A patient and his helper lean on two level rails that stick out forwards from a frame's posts. Each rail is held at its rear end only, by a steel spigot of 25.6 mm that reaches 117 mm into it and has level M6 cross threads at 70 and 100 mm from that end. At the front a rubber grip for 32 mm tube, 228 mm deep, must bottom 826 mm from the rear end; a stop button and a pendant clip to the same 32 mm. The rail must bear 1,000 N downwards anywhere on the grip. It is wiped with disinfectant. We need 160 a year.

The grip fixes the outside at 32 mm and the length at 826; the spigot asks for a bore just above 25.6. Tube of 32 × 3 gives 26, a sliding fit with 0.4 mm of play.

The rail bends most where the spigot ends, at 117 mm. With 1,000 N at the tip, the moment is 709 N m on a section modulus of 1,815 mm³, so 391 MPa. That would bend 6061 or S355 for good. 7075-T6 yields at about 500 MPa and the rail weighs only 0.63 kg.

Sawing and drilling are the only operations, then anodising against disinfectant. Two 6.6 mm holes go through one wall only, at 70 and 100 mm. They lie level, in the neutral plane, where bending is least. Shear is highest there: 709 N m over the spigot's 117 mm makes 6.1 kN, or 44 MPa in the wall and four times that at a hole's edge. With the bending that is a little over 200 MPa, well below yield.

CAD program (OpenSCAD, mm):

```openscad
// Handrail, drawn standing on its rear end: Z points forwards in use, and X level, to the side of the screws.

$fn = 96;
eps = 0.01;

CLEAR_M6 = 6.6;  // ISO 273 medium
HANDRAIL_D = 32;
HANDRAIL_WALL = 3;
HANDRAIL_L = 826;
HANDRAIL_SCREWS = [70, 100];  // level, in the neutral plane

module ring(bore, outside, length) {
    linear_extrude(length)
        difference() {
            circle(d = outside);
            circle(d = bore);
        }
}

difference() {
    ring(HANDRAIL_D - 2 * HANDRAIL_WALL, HANDRAIL_D, HANDRAIL_L);
    for (z = HANDRAIL_SCREWS)
        translate([0, 0, z])
            rotate([0, 90, 0])
                cylinder(d = CLEAR_M6, h = HANDRAIL_D / 2 + eps);
}
```
